Please draw a holder for the inductive switches that watch a lifting gear. There are two switches per module at different heights, and I'd like one part number for both: 800 a year.

Datum is the bridge plate's top, below the point midway between the switch's two holes. The switch is 17 mm square and 28 mm long, lies along y and weighs 30 g. Its mounting side is at x 8.5. Two holes for M3 run through it along x, at y ±6. Its middle is 20 mm above the plate in one place and 58 mm in the other. Fitters must be able to move it 3 mm up or down from there.

The bridge has M5 threads at x 24 and x 36, on y 0. A cable tray begins at x 51, and the deck is 80 mm up. There is no load but vibration from the wheels.

A 30 g switch needs a stiff place more than a strong one. I fold an angle from 3 mm S235: laser cut, tumbled, bent once and zinc plated.

The upright is 24 mm wide and stands with its face at x 8.5, where the switch's side rests. It is 66.5 mm high, enough for the higher switch and well under the deck. It has two pairs of upright slots, one pair centred at 20 mm and one at 58 mm, so the same bracket serves both places. Each slot is 3.4 mm wide with 6 mm between its end centres, which gives the ±3 mm of setting.

The foot runs away from the switch to x 45, short of the cable tray. Its two 5.5 mm holes match the bridge's threads. The nearer one is 12.5 mm from the upright, so the screw's head clears the bend. Two screws in line keep the bracket from turning on the plate.

CAD program (CadQuery, mm):

```python
"""Switch bracket. With slots for either switch, whose middle is on x = 0. The bridge plate's top is on z = 190, not on z = 0."""

import cadquery as cq

NOSE_T = 3
BRIDGE_Z = 190
SWITCH, SWITCH_HOLES = (17, 28), (10, 22)   # square inductive switch, 5 mm range, never touched: side, length; holes from its face
LIFT_SWITCH_Z = (210, 248)
BRACKET_HOLES = [(24, 0), (36, 0)]
SWITCH_SET = 3
CLEAR = {3: 3.4, 4: 4.5, 5: 5.5, 6: 6.6, 8: 9, 10: 11}         # ISO 273 clearance holes

face, top = SWITCH[0] / 2, LIFT_SWITCH_Z[1] + SWITCH[0] / 2
end = BRACKET_HOLES[1][0] + 9

# The section of a folded sheet: the inside radius is NOSE_T.
bracket = (
    cq.Workplane("XZ")
    .moveTo(face, top)
    .lineTo(face, BRIDGE_Z + 2 * NOSE_T)
    .tangentArcPoint((2 * NOSE_T, -2 * NOSE_T))
    .lineTo(end, BRIDGE_Z)
    .lineTo(end, BRIDGE_Z + NOSE_T)
    .lineTo(face + 2 * NOSE_T, BRIDGE_Z + NOSE_T)
    .tangentArcPoint((-NOSE_T, NOSE_T))
    .lineTo(face + NOSE_T, top)
    .close()
    .extrude(12, both=True)
)
bracket = (
    bracket.copyWorkplane(cq.Workplane("YZ", origin=(face, 0, 0)))
    .pushPoints([(u - sum(SWITCH_HOLES) / 2, z) for u in SWITCH_HOLES for z in LIFT_SWITCH_Z])
    .slot2D(2 * SWITCH_SET + CLEAR[3], CLEAR[3], 90)
    .cutBlind(NOSE_T)
)
bracket = (
    bracket.copyWorkplane(cq.Workplane("XY", origin=(0, 0, BRIDGE_Z + NOSE_T)))
    .pushPoints(BRACKET_HOLES)
    .hole(CLEAR[5], NOSE_T)
)

result = bracket
```
